Water can drip through the gap round a robot vacuum's turret, onto the main board below. Please design a shield for the front part of that board.

Plan sizes are from the robot's centre, x rearward; heights are from the board's upper face. The gap is a ring of 36 mm radius round (-64, 0). The part to cover has its corners at (-126, -36), (-102, -66), (-70, -66), (-70, -24), (-60, -24), (-60, 66), (-102, 66) and (-126, 36). Behind x -60 the board goes on to x -44, with taller plugs; stay off them.

Parts under the shield are up to 5.5 mm high, and plugs enter from the edges. The lidar's underside is 8 mm up, and the heads of two of its screws, at (-100, -17) and (-100, 17), hang down to 7.8 mm. The board is held by four screws, 2.6 mm with 4.9 mm heads, at (-76.5, 10), (-76.5, 51), (-90.5, -50) and (-110, -12).

The board is fed by a lithium pack of 14.4 V through a fuse of 8 A. There is no load but vibration. 100,000 a year.

Between parts 5.5 mm high and a lidar at 8 mm there is room for a thin plate only. It is 1.2 mm thick, with its underside at 6.2 and its top at 7.4, which is 0.4 below the lidar's screw heads. Polypropylene sheds water and doesn't crack at the screws. Plain grades burn, and the plate lies 0.7 mm over parts that a lithium pack feeds, so it must be a flame-retardant grade, UL 94 V-0 at 1.2 mm.

The plate repeats the board's outline up to x -60, and its sides stay open for the plugs.

It stands on the board's own screws, so it needs no others. At each screw a hollow pillar, 8 mm across, goes down to the board. Its floor is 1.2 mm thick with a 2.9 mm hole; the screw's head sinks in and clamps shield and board together. The pillars and their 5.7 mm wells widen upward by 2°, so a plain two-plate tool releases them.

Drops that run into a well meet a screw's head and could creep down past it. The board should have no tracks close to the four holes.

The shield doesn't keep the board dry behind x -60. The plate is level and has no rim, so water can run over its rear edge, and the gap itself reaches over the 16 mm of open board there. Drops from the plate's edge also spread forward under it, and where y is below -24 that edge lies at x -70, so a coat on the rear of the board alone would miss some of them. The board's designer is therefore asked for a conformal coating, about 0.05 mm thick, on all tracks and solder joints of the whole board; the shield isn't enough without it. It leaves 0.65 mm between the parts and the plate. A disc 9 mm across under each pillar stays free, so that the shield sits no higher, and so do the plugs' contacts. Water can still creep into those plugs. A drip test on the first robots must show whether their contacts need silicone grease.

CAD program (build123d, mm):

```python
"""Board shield. A drip shield that stands on the main board's screws.
Heights count from the floor under the robot; the board's upper face lies at z 56.
Water can run over the plate's edges, so the board also needs its conformal coating, which stays clear of the pillars."""

from build123d import *

DRAFT = 0.6  # draft in degrees where none is given; this part always gives its own
BOARD_Z, BOARD_T, SHIELD_Z, SHIELD_T, SHIELD_END = 54.4, 1.6, 62.2, 1.2, -60
BOARD_OUTLINE = [(-126, -36), (-102, -66), (-70, -66), (-70, -24), (-44, -24), (-44, 66), (-102, 66), (-126, 36)]
BOARD_SCREWS = [(-76.5, 10), (-76.5, 51), (-90.5, -50), (-110, -12)]


def polygon(*points, r=0):
    with BuildSketch() as s:
        Polygon(*points, align=None)
        if r:
            fillet(s.vertices(), r)
    return s.sketch


def rect(x0, x1, y0, y1, r=0):
    return polygon((x0, y0), (x1, y0), (x1, y1), (x0, y1), r=r)


def disc(x, y, d):
    with BuildSketch() as s:
        with Locations((x, y)):
            Circle(d / 2)
    return s.sketch


def discs(points, d):
    return [disc(x, y, d) for x, y in points]


def prisms(sketches, start, end, draft=DRAFT, plane=Plane.XY):
    """The sketches extruded from start to end; they narrow that way by the draft."""
    base, way, solids = plane.offset(start), plane.z_dir * (end - start), []
    for sketch in sketches if isinstance(sketches, list) else [sketches]:
        for face in sketch.faces():
            solid = Solid.extrude(base * face, way)
            walls = [f for f in solid.faces() if abs(f.normal_at().dot(plane.z_dir)) < 0.01]
            solids.append(solid.draft(walls, Plane(base.origin, z_dir=way), draft) if draft else solid)
    return solids


def pad(*how, **more):
    add(prisms(*how, **more))


def pocket(*how, **more):
    add(prisms(*how, **more), mode=Mode.SUBTRACT)


def board_outline():
    return polygon(*BOARD_OUTLINE, r=2)


seat = BOARD_Z + BOARD_T
with BuildPart() as p:
    pad(board_outline() & rect(-170, SHIELD_END, -70, 70), SHIELD_Z, SHIELD_Z + SHIELD_T, 0)
    pad(discs(BOARD_SCREWS, 8), seat, SHIELD_Z, -2)
    pocket(discs(BOARD_SCREWS, 5.7), seat + SHIELD_T, SHIELD_Z + SHIELD_T, -2)
    pocket(discs(BOARD_SCREWS, 2.9), seat, SHIELD_Z, 0)

result = p.part
```
